- Fixes a camera housing to the end of a tilt shaft, and gives the shaft seal a surface to run on. 120 a year.
- Datum: the inner face of the housing's 3 mm wall, on the tilt axis; plus is into the housing.
- Shaft: 19.96 mm, ending at +12. Its key is 5 wide and 14 long, stands 1.1 proud and is centred at +3.5. A dimple for a set screw is at +6, a quarter turn from the key.
- Wall: a 25 mm bore; four sunk M3 screws on a 38 mm circle, at 45° to the key; a 5.2 mm hole at radius 24, in line with the key.
- Seal for a 25 mm shaft, from -12 to -5. The bearing's inner ring ends at -18.
- The fixed barrel's face is at -5, with an arc slot 6 wide and 5 deep at radius 24. It must end the travel at ±92°.
- Leads and camera leave 15 mm of depth inside.
- Torque: up to 6 N m, where the drive's clutch slips. Splashes outside.

The hub has three jobs on one axis, so it is turned from 6061 with bore and seal face in one chucking.

A nose of 24.96 mm passes the wall and the seal and reaches the bearing at -18. Aluminium is soft under a rubber lip, so it is hard anodised by 25 µm.

Inside the housing is a flange 58 mm across and 12 thick, level with the shaft's end and within the 15 mm of room. It takes the four M3 threads and a radial M4 set screw at its middle. The set screw only holds the hub endwise. Splashes reach the wall's bore, pin hole and screw holes, which the shaft seal doesn't cover, so the flange and its four screws are bedded in sealant.

The key carries the torque: 6 N m at a 10 mm radius is 600 N, on 9 × 1.1 mm of flank, or 61 MPa. Its keyway is broached right through.

A hole in the flange grips a 5 mm pin, which passes the wall and runs in the barrel's slot. At 24 mm radius the drive loads it with 250 N; a harder push by hand is to be tested.

The part in FreeCAD (millimetres):

```python
"""Tilt hub."""

from math import cos, radians, sin

import FreeCAD as App
import Part
from FreeCAD import Vector

LEAD_IN = 0.5
SLIP = 0.04
SEAT = 0.02
SHAFT_D = 20
KEY = (14, 5, 3)
KEY_ROOM = 1.2
TILT_PIN_R = 24
TILT_PIN_D = 5
YOKE_X = 60
BARREL_PILOT_H = 6
TILT_BEARING, TILT_SEAL = (20, 42, 12), (25, 35, 7)  # 6004 and DIN 3760
POD_X = 130
POD_W = 98
POD_WALL = 3
HUB_D, HUB_T, HUB_PCD, HUB_KEY_ANGLE = 58, 12, 38, -90
HUB_X = POD_X - POD_W / 2 + POD_WALL
ORIGIN = Vector(0, 0, 0)
X, Z = Vector(1, 0, 0), Vector(0, 0, 1)


def circle_of(count, pcd, z=0, start=45):
    return [Vector(pcd / 2 * cos(a), pcd / 2 * sin(a), z) for a in (radians(start + 360 * k / count) for k in range(count))]


HUB_SCREWS = circle_of(4, HUB_PCD)
HUB_SET_SCREW = Vector(HUB_D / 2, 0, HUB_T / 2)
TILT_PIN = Vector(0, -TILT_PIN_R, 0)


def drill(point, way, d, depth, above=0):
    return Part.makeCylinder(d / 2, depth + above, point - way * above, way)


def keyway(angle=0):
    """Broached right through a hub."""
    slot = Part.makeBox(SHAFT_D / 2 + KEY_ROOM, KEY[1], 3 * SHAFT_D, Vector(0, -KEY[1] / 2, -1.5 * SHAFT_D))
    return slot.rotated(ORIGIN, Z, angle)


def turned(points):
    """A turned outline in the XZ plane, from (diameter, z) corners; a third number chamfers that corner."""
    corners, out = [Vector(p[0] / 2, 0, p[1]) for p in points], []
    for k, (point, here) in enumerate(zip(points, corners)):
        beside = (corners[k - 1], corners[(k + 1) % len(points)]) if len(point) > 2 else ()
        out += [here + (other - here).normalize() * point[2] for other in beside] or [here]
    return out


def half_section(points):
    outline = turned(points)
    return Part.Face(Part.makePolygon(outline + [outline[0]]))


BARREL_SEAT = TILT_BEARING[2] - BARREL_PILOT_H
TILT_JOURNAL = YOKE_X + BARREL_SEAT
HUB_NOSE = TILT_JOURNAL - HUB_X
HUB = [(SHAFT_D, HUB_NOSE, LEAD_IN), (TILT_SEAL[0] - SLIP, HUB_NOSE, LEAD_IN), (TILT_SEAL[0] - SLIP, 0), (HUB_D, 0), (HUB_D, HUB_T, LEAD_IN), (SHAFT_D, HUB_T, LEAD_IN)]

# The seam of the bore lies in the keyway
hub = half_section(HUB).revolve(ORIGIN, Z, 360).rotated(ORIGIN, Z, HUB_KEY_ANGLE)
for screw in HUB_SCREWS:
    hub = hub.cut(drill(screw, Z, 3, HUB_T))
hub = hub.cut(drill(TILT_PIN, Z, TILT_PIN_D - SEAT, HUB_T))
hub = hub.cut(drill(HUB_SET_SCREW, -X, 4, HUB_D / 2 - 8, above=1))
hub = hub.cut(keyway(HUB_KEY_ANGLE))

result = hub
Part.show(result)
```
